Please draw a small skid for the underside of a quadcopter's tail. It keeps two screw heads from digging into the floor plate and takes scrapes on landing.

The two M3 button screws stand 18 mm apart; use the point midway between them as datum. They pass up through the skid and a 2.5 mm floor plate into posts, and have heads 5.7 mm across and 1.65 mm high. The floor plate's underside is 9.5 mm off the ground. Leave at least 4 mm under the heads. Mass at the tail is unwelcome, and the skid must not turn on its screws. Quantity: 5,000 a year, from a shop that routs laminate but not carbon or glass fibre.

Two lugs joined by a narrow bridge keep the heads off the floor plate with little material. Each lug surrounds one screw and spreads its head's pressure; the bridge, about 3 mm wide at the middle, stops either lug from turning.

The piece is 3 mm phenolic laminate, about 27 mm wide overall. With 1.65 mm heads below it, 9.5 − 3 − 1.65 = 4.85 mm remains to the ground, against the 4 mm asked. Holes are 3.2 mm, since nothing is located here. It is drilled and routed in one set-up, and the 0.3 mm bevel on the rim faces down.

As drawn, the skid fails to take the scrapes. On flat ground the two heads, 1.65 mm lower, touch first; the skid itself meets only stones and edges that reach past them. It must become 5 mm thick, with each head in a counterbore 6.2 mm across and 2.5 mm deep, cut in the same set-up, and with lugs 1 mm larger all round to keep a wall beside it. The heads then lie 2.5 − 1.65 = 0.85 mm inside the skid. The skid clears the ground by 9.5 − 5 = 4.5 mm and the heads by 9.5 − 2.5 − 1.65 = 5.35 mm. This adds about 1 g, and the screws reach 0.5 mm further into the posts.

The model, in OpenSCAD:

```openscad
// Tail plate (the skid), drawn upside down, as it lies on the router: z = 0 meets the floor plate, and the bevelled
// upper face looks to the ground once fitted. The origin lies midway between the screws; +y points to the nose.

$fn = 96;
eps = 0.01;

DOUBLER_T = 3;  // thickness of the skid
EDGE_BREAK = 0.3;  // cut on the face that lies up on the router; tumbling breaks the other edges
M3_CLEAR = 3.2;
TAIL_X = 9;
TAIL_HALF = [[0, 4.5, 6], [4.5, 5.5, 2], [5.5, 6.5, 1.1], [13.5, 5.5, 1.5], [13, -3.5, 2], [7, -5.5, 1.5], [4.5, 1.5, 2]];

function heading(a, b) = atan2(b[1] - a[1], b[0] - a[0]);

// The arc at corner p = [x, y, radius], between its neighbours a and b on a clockwise outline, moved in by inset.
function corner_arc(a, p, b, inset) =
    let (
        start = heading(a, p),
        turn = (heading(p, b) - start + 540) % 360 - 180,
        side = sign(turn),
        to_centre = start + turn / 2 + 90 * side,
        reach = p[2] / cos(turn / 2),
        r = p[2] + side * inset,
        steps = ceil($fn * abs(turn) / 360)
    )
    [for (k = [0 : steps])
        let (angle = start - 90 * side + turn * k / steps)
        [p[0] + reach * cos(to_centre) + r * cos(angle),
         p[1] + reach * sin(to_centre) + r * sin(angle)]];

// An outline from clockwise corners [x, y, radius], moved in by inset.
function rounded(corners, inset = 0) =
    let (n = len(corners))
    [for (i = [0 : n - 1])
        each corner_arc(corners[(i + n - 1) % n], corners[i], corners[(i + 1) % n], inset)];

// The corners of a half, and their mirror image across the centre line.
function whole(half) = concat(
    half,
    [for (i = [len(half) - 1 : -1 : 0]) if (half[i][0] != 0) [-half[i][0], half[i][1], half[i][2]]]
);

// A plate with the outer edges of its upper face chamfered.
module bevelled_plate(corners, thickness, bevel) {
    outline = rounded(corners);
    top = rounded(corners, bevel);
    n = len(outline);
    polyhedron(
        points = concat(
            [for (p = outline) [p[0], p[1], 0]],
            [for (p = outline) [p[0], p[1], thickness - bevel]],
            [for (p = top) [p[0], p[1], thickness]]
        ),
        faces = concat(
            [[for (i = [n - 1 : -1 : 0]) i]],
            [for (ring = [0, n], i = [0 : n - 1])
                let (j = (i + 1) % n)
                [ring + i, ring + j, ring + n + j, ring + n + i]],
            [[for (i = [0 : n - 1]) 2 * n + i]]
        )
    );
}

module tail_plate() {
    difference() {
        bevelled_plate(whole(TAIL_HALF), DOUBLER_T, EDGE_BREAK);
        for (x = [TAIL_X, -TAIL_X])
            translate([x, 0, -eps])
                cylinder(d = M3_CLEAR, h = DOUBLER_T + 2 * eps);
    }
}

tail_plate();
```
